We need the middle gear of a small worm drive, used three times in each floor robot: 300,000 a year.

A brass worm drives it: single start, module 0.8, pitch diameter 8, lead angle 5.7 degrees, 4,800 rpm, 13.6 mm from your axis. Your gear drives a spur gear of module 0.8, 20 degrees, profile shift -0.3. In two places that gear has 30 teeth at 16.8 mm, in the third 20 teeth at 12.8 mm.

Measure along your axis from the worm's axis. The spur gears are 7 mm wide and lie between 2.75 and 10.2 mm on one side. Bearing faces stand on that side at 10.6 mm with the 30-tooth gears and 10.4 mm with the other, and at 2.45 mm on the opposite side. The gear turns on a fixed steel pin of 3 mm, in a chamber 22.2 mm across.

The worst load is a stalled wheel, with 0.45 Nm on the 30-tooth gear. There is grease, and some fine dust.

The centre distances fix the teeth: 24 for the worm and 12 for the spur gear. I mould both in one piece of acetal, which runs well on brass and on a steel pin.

The stalled wheel puts 0.45 Nm / 12 mm = 37.5 N on the pinion's tooth. Over the mating gear's 7 mm face that is about 22 MPa at the root, which acetal carries. The pinion is 8 mm long, so it covers the mating gear in all three places. A profile shift of +0.3 strengthens its 12 teeth and matches the gear's -0.3.

The 24 teeth are 4.5 mm wide and straight, so the mould opens without turning. They are thinned by 0.14 mm, and that backlash takes the small lead angle.

The bore is cored from both ends, 3.3 mm at the mouths and about 3.17 in the middle, where it runs on the pin. A ring-shaped recess 2.5 mm deep evens out the wall. At 12.5 mm long, the gear keeps 0.35 to 0.55 mm of end play.

The part in CadQuery (millimetres):

```python
"""Worm wheel. Worm wheel and pinion in one; the backlash of its straight teeth takes the worm's small lead angle."""

import math
import cadquery as cq

DEEP_DRAFT = 0.6
MODULE, SHIFT = 0.8, 0.3
WORM_WHEEL = 24
PINION = 12
WORM_WHEEL_T = 4.5
PINION_T = 8
GEAR_PIN = 3


def teeth(plane, count, shift=0, backlash=0.14):
    """A spur gear's outline with a tooth on +x."""
    angle, pitch = math.radians(20), MODULE * count / 2
    base, tip, root = pitch * math.cos(angle), pitch + MODULE * (0.9 + shift), pitch - MODULE * (1.25 - shift)
    involute = lambda r: math.tan(a := math.acos(min(base / r, 1))) - a
    half = lambda r: (MODULE * (math.pi / 2 + 2 * shift * math.tan(angle)) - backlash) / (2 * pitch) + involute(pitch) - involute(r)
    at = lambda r, a: (r * math.cos(a), r * math.sin(a))
    foot, step = max(base, root), 2 * math.pi / count
    middle = 0.6 * foot + 0.4 * tip

    outline = plane.moveTo(*at(root, -half(foot)))
    for k in range(count):
        a = k * step
        if k:
            outline = outline.lineTo(*at(root, a - half(foot)))
        outline = (
            outline.lineTo(*at(foot, a - half(foot)))
            .threePointArc(at(middle, a - half(middle)), at(tip, a - half(tip)))
            .lineTo(*at(tip, a + half(tip)))
            .threePointArc(at(middle, a + half(middle)), at(foot, a + half(foot)))
            .lineTo(*at(root, a + half(foot)))
        )
    return outline.close()


WORM_WHEEL_Z = WORM_WHEEL_T / 2

wheel = teeth(cq.Workplane("XY", origin=(0, 0, -WORM_WHEEL_Z)), WORM_WHEEL).extrude(WORM_WHEEL_T)
pinion = teeth(cq.Workplane("XY", origin=(0, 0, -WORM_WHEEL_Z - PINION_T)), PINION, SHIFT).extrude(PINION_T)

# The cored hole narrows from both mouths
mouth_r = (GEAR_PIN + 0.3) / 2
waist_r = mouth_r - (WORM_WHEEL_Z + PINION_T / 2) * math.tan(math.radians(DEEP_DRAFT))
bore = (
    cq.Workplane("XZ")
    .polyline([
        (0, WORM_WHEEL_Z),
        (mouth_r, WORM_WHEEL_Z),
        (waist_r, -PINION_T / 2),
        (mouth_r, -WORM_WHEEL_Z - PINION_T),
        (0, -WORM_WHEEL_Z - PINION_T),
    ])
    .close()
    .revolve(360, (0, 0, 0), (0, 1, 0))
)

recess = (
    cq.Workplane("XY", origin=(0, 0, -0.25))
    .circle(14 / 2)
    .circle(6.6 / 2)
    .extrude(WORM_WHEEL_Z + 0.25)
)

result = wheel.union(pinion).cut(bore).cut(recess)
```
